This gear drives the axle of a robot's wheel from a vertical shaft. Datum: the point where shaft and axle cross at 90°.

1. It meshes with a straight bevel gear of 20 teeth, module 2.5, 20° pressure angle and 9 mm face, and must turn that gear at exactly 0.8 of its own speed.
2. Its shaft is 15 mm, with a 5 × 5 × 14 key standing 2 mm proud. The gear sits between a circlip at 20 mm from the crossing and a 15 × 24 × 5 ball bearing at 34 mm. It may touch only the bearing's inner ring, 17.9 mm across.
3. In assembly it passes through a 46 mm hole.
4. Torque is 32 Nm either way, at up to 90 rpm, with frequent reversals.
5. It runs in grease, and we need 30 each year.

The speed ratio fixes 16 teeth, on a 40 mm pitch diameter. Over the teeth the gear measures about 43.5 mm, so it passes the 46 mm hole.

At the middle of the face the radius is 17.2 mm, so 32 Nm becomes 1,860 N on the teeth. Bending is then about 1,860 / (9 × 2.15 × 0.32) = 300 MPa. That calls for a case-hardened steel, 16MnCr5. The 9 mm face is 28% of the 32 mm cone distance, below the usual third, beyond which the small ends of the teeth grow weak.

The blank is turned, the straight teeth are milled and the keyway is broached. After hardening the bore is ground to restore its fit. A tooth stands over the middle of the keyway. At the roots of their small ends, though, the teeth are 4.9 mm apart, middle to middle, and the keyway is 5 mm wide, so a gap lies over each of its corners. There the wall is thinnest, about 2.5 mm. At the middle of the face it is 4.9 mm, only 1.04 times the depth of the teeth. Below 1.2 times, the handbooks' factor for thin rims applies: here 1.23, which lifts the bending over the keyway to about 370 MPa. With frequent reversals the keyway's corners are the weak spot, so before the 30 are made, one gear must be run at 32 Nm both ways and checked there for cracks. If it cracks, turning the keyway by half a tooth thickens the wall at its corners to 3.5 mm. The 30 mm hub ends in a raised lip 17.5 mm across, so only the bearing's inner ring is touched.

The model, in CadQuery:

```python
"""Foot pinion."""

import cadquery as cq
from math import acos, atan2, cos, degrees, hypot, pi, radians, sin, tan

PRESSURE, BACKLASH, ROOT = 20, 0.15, 1.3  # degrees; taken off each gear's teeth; dedendum of a bevel in modules
module, teeth, mate, face = 2.5, 16, 20, 9  # 16:20 turns the axle at 0.8 of the shaft's speed
bore, hub, lip = 15, 30, 17.5
front, back = 20, 34  # front and back count from the apex
key_w, key_h, key_depth = 5, 5, 3
bore_lead = 0.3

# Pitch angle, cone distance, and the toe's size as a part of the heel's.
angle = atan2(teeth, mate)
distance = module * hypot(teeth, mate) / 2
toe = 1 - face / distance


def involute(radius, base):
    angle = acos(min(base / radius, 1))
    return tan(angle) - angle


def half_gap(pitch_r, radius):
    """Half the angle of the space between two teeth, at that radius."""
    base = pitch_r * cos(radians(PRESSURE))
    return (pi * module / 2 + BACKLASH) / (2 * pitch_r) - involute(pitch_r, base) + involute(radius, base)


def on_cone(height, part=1):
    """(radius, z) of a point that lies that many modules above the pitch cone."""
    h = height * module
    return part * (distance * sin(angle) + h * cos(angle)), part * (distance * cos(angle) - h * sin(angle))


def bevel_blank():
    """The turned blank."""
    tip, heel = on_cone(0.9, toe), on_cone(-ROOT - 0.2)
    nose, root = on_cone(0.75, toe), on_cone(-ROOT - 0.1, toe)
    dish_r = root[0] + (root[1] - front) * (nose[0] - root[0]) / (root[1] - nose[1])
    outside = [
        (tip[0] + 0.3, nose[1]),
        on_cone(0.9),
        heel,
        (hub / 2, heel[1]),
        (hub / 2, back - 0.5),
        (lip / 2, back - 0.5),
        (lip / 2, back),
    ]
    inside = [
        (bore / 2 + bore_lead, back),
        (bore / 2, back - bore_lead),
        (bore / 2, front + bore_lead),
        (bore / 2 + bore_lead, front),
        (dish_r, front),
        nose,
    ]
    return cq.Workplane("XZ").polyline(outside + inside).close().revolve(360, (0, 0, 0), (0, 1, 0))


def tooth_gap():
    """Half the gap at the heel, as (across, height): the root's middle, then foot, middle and head of the flank."""
    pitch_r = module * teeth / 2 / cos(angle)
    points = [(0, -ROOT * module)]
    for height in (-0.9, 0.1, 1.15):
        radius = pitch_r + height * module
        turn = half_gap(pitch_r, radius)
        points.append((radius * sin(turn), radius * cos(turn) - pitch_r))
    return points


def gap_section(part):
    r, z = on_cone(0, part)
    root, foot, middle, head = [(u * part, h * part) for u, h in tooth_gap()]
    plane = cq.Plane(origin=(r, 0, z), xDir=(0, -1, 0), normal=(sin(angle), 0, cos(angle)))
    return (
        cq.Workplane(plane)
        .moveTo(-foot[0], foot[1])
        .threePointArc(root, foot)
        .threePointArc(middle, head)
        .lineTo(-head[0], head[1])
        .threePointArc((-middle[0], middle[1]), (-foot[0], foot[1]))
        .close()
        .val()
    )


gap = cq.Workplane(obj=cq.Solid.makeLoft([gap_section(toe - 0.04), gap_section(1.04)], True))

part = bevel_blank()
for i in range(teeth):
    part = part.cut(gap.rotate((0, 0, 0), (0, 0, 1), (i + 0.5) * 360 / teeth))

keyway_top = bore / 2 - key_depth + key_h + 0.3
keyway = cq.Workplane("XY").box(keyway_top, key_w, 1000, centered=(False, True, True))

result = part.cut(keyway)
```
